Two free-swinging blades are held between two hub plates on each rotor of a small quadcopter, and this is the upper plate; heights are from the lower plate's top face. The lower plate is 1.3 mm thick and has two holes of 1.96 mm, 5.9 mm to either side of the rotor axis, for the blades' pivots. Each blade has an eye 1.9 mm thick and 5.6 mm wide with a 2.2 mm hole, pulls outward with up to 10.5 N, and must swing 104 degrees one way and 90 degrees the other for folding, the first with its leading edge toward the hub. Its edges spread from a 5.4 mm circle round the pivot, the leading one at 15 degrees to the blade's length and the trailing one at 22. One 1.4 x 5 mm screw with a head 2.7 mm across clamps the hub to a post that ends 0.5 mm below the datum. The rotors need 800,000 of these plates a year.

The pivots are moulded on this plate, in ABS, so there are no loose pins to fit. Each is 2.0 mm across and runs 1.2 mm into the lower plate, 0.04 mm tight, so both its ends are held. Taken as a simple beam over the 2.2 mm gap, a pin sees 10.5 x 2.2/4 = 5.8 N mm, or about 7 MPa.

A round cup in the middle stands on the lower plate and sets that gap, which leaves each eye 0.3 mm of play. The cup is only 4.8 mm across, so the blades swing 98 degrees one way and 105 the other before they touch it.

The screw's head sinks into the cup and bears on a 1.0 mm floor, which leaves 3.5 mm of thread in the post. The plate is 1.5 mm thick, with 6.8 mm lobes over the pins.

The model, in CadQuery:

```python
"""Upper hub. The lower plate's top face, the brief's datum, lies at z = 7.5 here."""

import cadquery as cq

SMALL_SCREW = dict(d=1.4, length=5, head=2.7, high=1.16, pilot=1.1, clear=1.6, sunk=3.0)
HUB_LOW_Z, HUB_GAP_Z, HUB_LID_Z, HUB_TOP_Z = 6.2, 7.5, 9.7, 11.2
HUB_MIDDLE_D, HUB_LOBE_D, HUB_NECK_W, HUB_CUP_D, HUB_WEB = 8.6, 6.8, 6.0, 4.8, 1.0
BLADE_PIVOT_R, BLADE_PIN_D = 5.9, 2.0

PIVOTS = [(way * BLADE_PIVOT_R, 0) for way in (1, -1)]


def lid_plane():
    return cq.Workplane("XY", origin=(0, 0, HUB_LID_Z))


lid_high = HUB_TOP_Z - HUB_LID_Z
lid = (
    lid_plane().circle(HUB_MIDDLE_D / 2).extrude(lid_high)
    .union(lid_plane().rect(2 * BLADE_PIVOT_R, HUB_NECK_W).extrude(lid_high))
    .union(lid_plane().pushPoints(PIVOTS).circle(HUB_LOBE_D / 2).extrude(lid_high))
    .edges("|Z").filter(lambda e: 2 < abs(e.Center().x) < BLADE_PIVOT_R).fillet(0.8)
    .faces(">Z").edges().fillet(0.4)
)

cup = lid_plane().circle(HUB_CUP_D / 2).extrude(HUB_GAP_Z - HUB_LID_Z)
pins = lid_plane().pushPoints(PIVOTS).circle(BLADE_PIN_D / 2).extrude(HUB_LOW_Z + 0.1 - HUB_LID_Z)

result = (
    lid.union(cup).union(pins)
    .faces("<Z").edges().chamfer(0.2)
    .faces(">Z").workplane(origin=(0, 0, HUB_TOP_Z))
    .cboreHole(SMALL_SCREW["clear"], SMALL_SCREW["sunk"], HUB_TOP_Z - HUB_GAP_Z - HUB_WEB)
)
```
